The return spring of a cover catch needs a fixed seat on the end wall of a busway unit, and the catch needs a stop for its rest position. The spring, 12 mm outside and 10 mm inside diameter, pushes parallel to the wall with 13 N at rest and 18 N when the catch is pressed, on an axis 6.62 mm from the wall's face. In the same plane, an arm of the catch 2.28 mm thick is to be stopped 8 mm to one side of that axis, where it reaches 6 mm past the spring's end and presses with about 6 N. Dry indoor rooms; 3,000 a year.

Spring and arm both work in a plane 6.62 mm off the wall, so the seat is a small strip with a joggle: one end lies on the wall, the other stands in that plane. It is 1.52 mm DC01 steel, laser cut and bent twice by 45 degrees.

The spring stands on the strip's end edge. A nib 8.6 mm wide and 5 mm long enters its 10 mm bore and keeps it from slipping off, and the shoulders on either side carry the coil.

The strip is 16 mm wide, which puts its side edge 8 mm from the spring's axis, exactly where the arm has to stop. The standing end runs straight for about 7 mm, so the arm's 6 mm overlap meets a flat edge and not the bend.

Strength decides nothing here: 18 N on the 5.9 mm offset gives 18 x 5.9 / 6.2 = 17 MPa. The foot leaves about 20 mm on the wall for welding.

The part in build123d (millimetres):

```python
"""Catch seat."""

from build123d import *

SHEET = 1.52
MEDIUM = 2.28
HALF = SHEET / 2
NIB = 4.3
NIB_LENGTH = 5
CATCH_Y = 7


def bent(plane, path, width, thickness=SHEET, radius=None):
    """Strip bent along a centre line, to the radius on that line; one thickness inside unless given."""
    path = [Vector(point) for point in path]
    lefts = [Vector(a.Y - b.Y, b.X - a.X).normalized() for a, b in zip(path, path[1:])]
    mitres = [(a + b) * thickness / 2 / (1 + a.dot(b)) for a, b in zip(lefts[:1] + lefts, lefts + lefts[-1:])]
    radii = radius if isinstance(radius, list) else [radius or 1.5 * thickness] * len(path)
    with BuildPart() as strip:
        with BuildSketch(plane) as section:
            add(outline([p + m for p, m in zip(path, mitres)] + [p - m for p, m in zip(path, mitres)][::-1]))
            for corner, mitre, middle, before, after in zip(path[1:], mitres[1:], radii, lefts, lefts[1:]):
                inward = mitre if before.cross(after).Z > 0 else -mitre
                fillet(section.vertices().sort_by_distance(corner - inward)[0], middle + thickness / 2)
                fillet(section.vertices().sort_by_distance(corner + inward)[0], middle - thickness / 2)
        extrude(amount=width / 2, both=True)
    return strip.part


def outline(points, corner=0):
    with BuildSketch() as shape:
        with BuildLine():
            Polyline(points, close=True)
        make_face()
        if corner:
            fillet(shape.vertices(), corner)
    return shape.sketch


def panel(x0, x1, y0, y1, corner=0):
    return outline([(x0, y0), (x1, y0), (x1, y1), (x0, y1)], corner)


def prism(plane, height, *shapes, taper=0, both=False):
    with BuildPart() as body:
        with BuildSketch(plane):
            add(shapes)
        extrude(amount=height, taper=taper, both=both)
    return body.part


joggle = CATCH_Y + MEDIUM / 2 - SHEET
with BuildPart() as seat:
    add(bent(Plane.YZ, [(joggle, 0), (joggle, -8), (HALF, HALF - joggle - 8), (HALF, -34)], 16))
    add(prism(Plane.XZ.offset(-joggle), HALF, panel(-NIB, NIB, -2, NIB_LENGTH, 1), both=True))

result = seat.part
```
